One pad design has to mount two small radio modules inside a quadcopter, 400 pads a year in all.

- Receiver: 10 mm square, 0.5 g. It lies on a 7 mm square processor chip that is turned 45° to it, with centres 1 mm apart.
- Video transmitter: 14 mm square, 1.2 g. It stands against a flat nylon wall about 11 mm wide at the top, wider below, and 11 mm high, centred across its width.
- Both modules have live solder points on the side that faces the pad.
- Motors turning at up to 50,000 rpm shake everything.
- A crash of about 200 g pulls on the transmitter with 2.4 N.
- Modules get replaced in repairs, without tools for the mounting.

Neither module needs holes if the pad itself sticks, so it is double-sided foam tape. It insulates the solder points and softens the motors' vibration, and it can be peeled off for a repair.

The receiver sets the size: an 8 mm square stays 1 mm inside its edges and covers most of the processor, about 43 of its 49 mm². The same square leaves at least 1.5 mm on each side of the nylon wall's width, so one pad serves both places. The transmitter's 2.4 N over 63 mm² is 0.04 MPa, which is light work for such tape. It is 2 mm thick, with corners rounded to 1 mm, and is laser-cut from the roll with no die to pay for.

The part in build123d (millimetres):

```python
"""Foam pad."""

from build123d import *

FOAM, FOAM_THICK = 8, 2
PAD_ROUND = 1

with BuildPart() as pad:
    with BuildSketch():
        RectangleRounded(FOAM, FOAM, PAD_ROUND)
    extrude(amount=FOAM_THICK)

result = pad.part
```
